- Job: one of four supports that carry a standard steering servo above the base plate of a small race car.
- Below: a 2 mm plate with a 3.2 mm hole on the post's axis.
- Above: the underside of the servo's ear, 30.5 mm over the plate's top. The ear is 2.5 mm thick, with a 3.2 mm hole on the same axis.
- The servo must lift straight up and out while the posts stay in place.
- Room, from the axis: the servo's case at 3.8 mm on one side, the next post's axis at 10 mm, and the face of a frame post at 4.7 mm.
- Load: up to 10 N sideways at the top when the servo stalls, in either direction.
- Dry, indoors. Four a year.

The servo has to come off without disturbing the supports, so each post needs its own fastening at both ends. I turn it from 6061-T6 bar and tap M3 into each end, 7.5 mm of thread in a 9 mm hole. An 8 mm screw then has 6 mm of thread below and 5.5 mm above.

The case is 3.8 mm from the axis, so a 6 mm diameter leaves 0.8 mm of air. The weakest section is at the foot, where the thread leaves a ring of 6 over 3 mm. There 10 N × 30.5 mm = 305 N mm gives about 15 MPa, little for this alloy. Length is 30.5 mm between faces, and it has to match on all four posts or the ears bend. Both ends have a 0.3 mm chamfer. The two ends are alike, so a post cannot go in upside down.

CAD program (CadQuery, mm):

```python
"""Servo post."""

import math
import cadquery as cq

PITCH = {2: 0.4, 2.5: 0.45, 3: 0.5}
POINT_ANGLE = 118
LEAD_IN = 0.3
PLATE_T = 2
DECK_Z, FLOOR_PLATE_Z = 46.5, 9
DECK_TOP, FLOOR_PLATE_TOP = DECK_Z + PLATE_T, FLOOR_PLATE_Z + PLATE_T
SPACER_D = 6
SERVO_ABOVE = 9
SERVO_TOP = DECK_TOP + 2  # the servo's lid stands 2 above the car's upper plate
SERVO_EAR_Z = SERVO_TOP - SERVO_ABOVE
POST_L = SERVO_EAR_Z - FLOOR_PLATE_TOP
POST_TAP, POST_DRILL = 7.5, 9


def tapped(d, tap_depth, depth):
    """A blind hole with its drill point, down from the origin; a thread is drawn at its major diameter."""
    r = (d - PITCH[d]) / 2
    point = r / math.tan(math.radians(POINT_ANGLE / 2))
    return (
        cq.Workplane("XZ")
        .polyline([(0, 0), (d / 2, 0), (d / 2, -tap_depth), (r, -tap_depth), (r, -depth), (0, -depth - point)])
        .close()
        .revolve(360, (0, 0), (0, 1))
    )


hole = tapped(3, POST_TAP, POST_DRILL)

post = (
    cq.Workplane("XY")
    .circle(SPACER_D / 2)
    .extrude(POST_L)
    .edges("%CIRCLE")
    .chamfer(LEAD_IN)
    .cut(hole.translate((0, 0, POST_L)))
    .cut(hole.rotate((0, 0, 0), (1, 0, 0), 180))
)

result = post
```
